On top of each spinning motor of a spraying drone sits a part that draws warm air out of the motor's vents and keeps rain off them; half the motors turn clockwise and half anticlockwise, at up to 2,500 rpm. From the top face of the motor's 112 mm rotor, it has four M3 threads at 51 mm radius, eight 18 mm vents at 36 mm radius, and four posts that reach 23.5 mm from the axis and carry the propeller clamp 13.5 mm up; under that clamp two M8 lock nuts, 13 mm across flats, hang at 42 mm radius to within 4.3 mm of the face, and the ends of their screws to within 0.6 mm. Seen from above, the M3 threads stand at 45° to the line through the two nuts, and the nearest vents at 22.5°. Yearly need is 80,000, in sun and spray.

One shape has to pump in both directions of rotation, so its 20 vanes are straight and radial. They run from 54 to 65 mm radius, outside the vents, and fling the air out under the rim.

- The roof is 132 mm across at its lip and 2 mm thick. Its top lies 10.5 mm above the rotor's face, 3 mm under the clamp.
- The lip stops 4 mm above the rotor's face, and air leaves through that gap.
- A 52 mm eye clears the posts by 2.5 mm and ends just inside the vents, so the roof shelters nearly all of their area.
- Two 19 mm holes let the hanging nuts in with 2 mm to spare round their corners.
- The M3 screws sit in wells with 2 mm floors, on bosses that rest on the rotor.

It is moulded in PA6-GF30: the core forms the vanes and the cavity the wells, so no slide is needed.

CAD program (CadQuery, mm):

```python
"""Cooling cover. Z runs up the motor's axis, and the rotor's top face lies at Z = 101."""

import cadquery as cq

CLEAR = {3: 3.4, 4: 4.5, 5: 5.5, 6: 6.6}
DRAFT = 1
WELL_D = 7.4
WELL_BOSS = 10.6
CAP_TOP = 101
FAN_D, FAN_EYE, FAN_TOP, FAN_WALL, FAN_LIP_Z, FAN_SCREW_R = 132, 52, 111.5, 2, 105, 51
FAN_VANE, FAN_VANES, FAN_NUT_HOLE = (54, 65, -0.8, 0.8), 20, 19
BLADE_PIVOT = 42

ceiling = FAN_TOP - FAN_WALL
x0, x1, y0, y1 = FAN_VANE

lip = cq.Workplane("XY", origin=(0, 0, FAN_LIP_Z))
under = cq.Workplane("XY", origin=(0, 0, ceiling)).workplane(invert=True)
top = cq.Workplane("XY", origin=(0, 0, FAN_TOP)).workplane(invert=True)

# Drafted shell with a rounded top edge
part = lip.circle(FAN_D / 2).extrude(FAN_TOP - FAN_LIP_Z, taper=3).faces(">Z").edges().fillet(2.5)
part = part.cut(lip.circle(FAN_D / 2 - FAN_WALL).extrude(ceiling - FAN_LIP_Z, taper=3))

# Vanes and screw bosses hang from the ceiling
vanes = (
    under.polarArray((x0 + x1) / 2, 9, 360, FAN_VANES)
    .rect(x1 - x0, y1 - y0)
    .extrude(ceiling - CAP_TOP, taper=DRAFT, combine=False)
)
bosses = (
    under.polarArray(FAN_SCREW_R, 45, 360, 4)
    .circle(WELL_BOSS / 2)
    .extrude(ceiling - CAP_TOP, taper=DRAFT, combine=False)
)
part = part.union(vanes).union(bosses)

# Screw wells and their clearance holes
wells = (
    top.polarArray(FAN_SCREW_R, 45, 360, 4)
    .circle(WELL_D / 2)
    .extrude(FAN_TOP - CAP_TOP - FAN_WALL, taper=DRAFT, combine=False)
)
screws = (
    top.polarArray(FAN_SCREW_R, 45, 360, 4)
    .circle(CLEAR[3] / 2)
    .extrude(FAN_TOP - CAP_TOP, combine=False)
)
part = part.cut(wells).cut(screws)

# Blade nut holes and the eye
nuts = (
    top.pushPoints([(BLADE_PIVOT, 0), (-BLADE_PIVOT, 0)])
    .circle(FAN_NUT_HOLE / 2)
    .extrude(FAN_WALL, combine=False)
)
eye = top.circle(FAN_EYE / 2).extrude(FAN_WALL, combine=False)
part = part.cut(nuts).cut(eye)

result = part
```
